At the end of each drone arm a housing joins arm, motor and leg, and shelters a 24 × 36 × 9 speed controller that needs air. Datum: motor axis on the seat; y away from the aircraft, z up.

- Motor: 17 mm pilot, 1.5 deep; four M3 on a 25 circle at 45°; leads through a 12 × 6 slot at y = 16.5. A metal plate 30.8 × 26 × 1.52 backs the seat, with 5 × 2 metal spacers round the screws.
- Arm: 23.8 tube, rising 10°, ending at y = −37.3, z = −14.2.
- Leg: 8 mm stem at y = −52.5, up to z = −4.2; its shoulder meets the underside at z = −33.
- Lid: flush below, 30.8 × 48.4 × 1.52 in an opening of 31.4 × 49, y from −29 to 20, with two 7 × 4 air slots. M2.5 side screws at y = 13, z = −25, into its upright ears, 8 wide, 12 high and 31 across; a 2.2 tapping screw at y = −25.
- Loads: 44 N up at the motor, 103 N up at the leg, 50 N sideways at the foot, z = −260.
- 480 a year; no money for moulds.

A sloping socket, a hollow and a pocket in one body would need a mould with several cores, so the housing is sintered in PA12.

Nylon creeps under a tight screw. The seat is therefore 2 mm thick with holes for the metal spacers, so the motor's screws clamp metal on metal. Thrust reaches the nylon through the backing plate: 44 N over some 470 mm² between the holes is under 0.1 MPa. The plate lies in a pocket with a 1 mm rim, whose floor is relieved by 0.3 mm for epoxy, so it lands on the spacers whatever the sintering tolerance.

The arm's socket leaves 0.15 mm for glue. The leg's stem crosses it and pins housing to arm, so the housing cannot pull off or turn if the glue fails. The foot's sideways 50 N goes through the stem into the arm's two walls, 23 mm apart: at most 550 N on 8 × 0.9 mm, or 76 MPa, which the tube's 6061-T6 bears easily.

Walls are 1.5 mm, but 3 mm at the outer end and only 0.8 mm at the mouth of the arm's socket, where the glued tube backs them, with thicker pads behind the side screws and a boss for the third. A vent in the end wall, 15 mm wide at the top, and the lid's slots give the controller air.

The model, in CadQuery:

```python
"""Motor housing."""

import cadquery as cq

MOTOR_XY = 247.5
BEAM_Z = 225
SEAT_Z = 260
SIDES = (1, -1)
SHEET = 1.52
BOND = 0.15  # glue line round sintered and formed faces
ARM_D = 23.812
ARM_KNEE = 92
ARM_RISE = 10
ARM_SLOPE_L = 120
LEG_Y = 195
HOUSING_ROWS = [(-70, 26, -33.2, -6.7, 12.9), (-56, 29, -34.2, -2.5, 12.5), (-40, 36, -36, 0.3, 12),
                (-24, 43, -37.5, 1.8, 12), (-8, 45, -38, 2.5, 12), (8, 43.5, -38, 2.5, 12), (26, 37, -38, 2, 11)]
HOUSING_H, HOUSING_END_R, HOUSING_WALL, SEAT_T = 33, 5, 1.5, 2
HOLLOW_Y = -47  # where the hollow round the arm's socket begins
VENT_TOP, VENT_BOTTOM, VENT_Z = 15, 9, (-17, -3)
HATCH_W = 31.4
HATCH_Y = (-29, 20)
HATCH_R = 3
SIDE_SCREW_D, EAR_Y, EAR_Z, EAR_SEAT_X = 2.5, 13, -25, 18.4
EAR_W = 8
EAR_H = 12
CAP_SCREW_Y = -25
MOTOR_PLATE = (30.8, 26)  # bonded under the seat, to which it brings the thrust
SPACER = (3.2, 5)  # the motor's screws clamp plate, spacers and motor base, metal on metal; the nylon takes no preload
PLATE_RELIEF, PLATE_RIM = 0.3, 1
LEAD_SLOT, LEAD_Y = (12, 6), 16.5  # through the motor's base and the seat, for the phase leads and their bullet plugs
MOTOR_PCD = 25
TUBE_D = 17
MOTOR_HOLES = [(x * MOTOR_PCD / 8 ** 0.5, y * MOTOR_PCD / 8 ** 0.5) for x in SIDES for y in SIDES]
STEM_D = 8
STEM_L = 28.8


def rounded_rect(width, height, radius):
    return cq.Sketch().rect(width, height).vertices().fillet(radius)


def rounded_section(y, width, low, high, radius, inset=0):
    """The housing's outline in the upright plane at y."""
    outline = (
        cq.Workplane("XZ", origin=(0, y, (low + high) / 2))
        .rect(width - 2 * inset, high - low - 2 * inset)
        .val()
    )
    return outline.fillet2D(radius - inset, outline.Vertices())


def housing_loft(inset=0):
    """The housing's outer form, or the same form drawn in by the inset."""
    return cq.Workplane(obj=cq.Solid.makeLoft([rounded_section(*row, inset) for row in HOUSING_ROWS]))


# z runs up the rising part of the tube
ARM_SLOPE = cq.Location((0, ARM_KNEE, 0)) * cq.Location((0, 0, 0), (1, 0, 0), ARM_RISE - 90)
HOUSING_AT = cq.Location((0, MOTOR_XY, SEAT_Z - BEAM_Z))

hatch_y, hatch_l, cap_top = sum(HATCH_Y) / 2, HATCH_Y[1] - HATCH_Y[0], SHEET - HOUSING_H
tube_end = HOUSING_AT.inverse * ARM_SLOPE * cq.Location((0, 0, ARM_SLOPE_L))
tube_plane = cq.Plane(tube_end)
socket_plane = cq.Plane(tube_end * cq.Location((0, 0, 2)))

room = (
    housing_loft(HOUSING_WALL)
    .intersect(
        cq.Workplane(origin=(0, HOLLOW_Y, HOUSING_WALL - HOUSING_H))
        .box(60, HATCH_Y[1] + 3 - HOLLOW_Y, HOUSING_H - SEAT_T - HOUSING_WALL, centered=(True, False, False))
    )
    # leaves the pocket's rim
    .cut(
        cq.Workplane(origin=(0, 0, -SEAT_T - PLATE_RIM))
        .box(60, MOTOR_PLATE[1] + 2 * (BOND + HOUSING_WALL), SEAT_T + PLATE_RIM, centered=(True, True, False))
    )
    # leaves a pad behind each side screw
    .cut(cq.Workplane(origin=(0, EAR_Y + 2, EAR_Z - 2)).box(60, EAR_W + 6, EAR_H + 2))
    # leaves the arm's socket, and a web above and below it
    .cut(cq.Workplane(socket_plane).circle(ARM_D / 2 + BOND + HOUSING_WALL).extrude(-40))
    .cut(cq.Workplane(socket_plane).rect(2 * HOUSING_WALL, 60).extrude(-40))
    .cut(cq.Workplane(socket_plane).center(0, -15).rect(18, 30).extrude(-40))
)

part = (
    housing_loft()
    .faces(">Y").edges().fillet(HOUSING_END_R)
    .intersect(cq.Workplane(origin=(0, 0, -HOUSING_H)).box(60, 200, HOUSING_H, centered=(True, True, False)))
    .cut(room)
)

# the hatch, and the way up for the motor plate
part = part.cut(
    cq.Workplane(origin=(0, hatch_y, -HOUSING_H))
    .placeSketch(rounded_rect(HATCH_W, hatch_l, HATCH_R))
    .extrude(EAR_H + 0.5)
).cut(
    cq.Workplane(origin=(0, 0, -HOUSING_H))
    .placeSketch(rounded_rect(HATCH_W, 2 * HATCH_Y[1], HATCH_R))
    .extrude(HOUSING_H - SEAT_T - PLATE_RIM)
)

# the motor plate's pocket, open toward the leads
pocket = (
    cq.Workplane(origin=(0, 0, -SEAT_T - PLATE_RIM))
    .placeSketch(rounded_rect(MOTOR_PLATE[0] + 2 * BOND, MOTOR_PLATE[1] + 2 * BOND, HATCH_R + BOND))
    .extrude(PLATE_RIM + PLATE_RELIEF)
    .union(
        cq.Workplane(origin=(0, 0, -SEAT_T - PLATE_RIM))
        .box(LEAD_SLOT[0], LEAD_Y, PLATE_RIM + PLATE_RELIEF, centered=(True, False, False))
    )
)
part = part.cut(pocket)

# the motor's pilot, spacers and leads
part = part.cut(
    cq.Workplane()
    .circle(TUBE_D / 2 + BOND)
    .pushPoints(MOTOR_HOLES).circle(SPACER[1] / 2 + BOND)
    .pushPoints([(0, LEAD_Y)]).slot2D(*LEAD_SLOT)
    .extrude(-SEAT_T)
)

# boss for the cap's third screw
part = part.union(
    cq.Workplane(origin=(0, CAP_SCREW_Y - 3, cap_top)).box(6.5, 13, 6.5, centered=(True, True, False))
).cut(cq.Workplane(origin=(0, CAP_SCREW_Y, cap_top)).circle(0.9).extrude(7))

part = (
    part
    .cut(cq.Workplane(tube_plane).circle(ARM_D / 2 + BOND).extrude(-60))
    .cut(cq.Workplane(tube_plane).circle(ARM_D / 2 - 2).extrude(6, both=True))
    .cut(
        cq.Workplane(origin=(0, LEG_Y - MOTOR_XY, -HOUSING_H))
        .circle(STEM_D / 2 + BOND)
        .extrude(STEM_L + 0.3)
    )
)

vent = (
    cq.Sketch()
    .polygon([
        (-VENT_BOTTOM / 2, VENT_Z[0]),
        (VENT_BOTTOM / 2, VENT_Z[0]),
        (VENT_TOP / 2, VENT_Z[1]),
        (-VENT_TOP / 2, VENT_Z[1]),
        (-VENT_BOTTOM / 2, VENT_Z[0]),
    ])
    .vertices()
    .fillet(1.5)
)
part = part.cut(cq.Workplane("XZ", origin=(0, HATCH_Y[1] - 2, 0)).placeSketch(vent).extrude(-10))

for side in SIDES:
    ear_seat = (side * EAR_SEAT_X, EAR_Y, EAR_Z)
    part = (
        part
        .cut(cq.Workplane("YZ", origin=ear_seat).circle(2.6).extrude(side * 6))
        .cut(cq.Workplane("YZ", origin=ear_seat).circle(SIDE_SCREW_D / 2 + 0.2).extrude(4, both=True))
    )

result = part
```
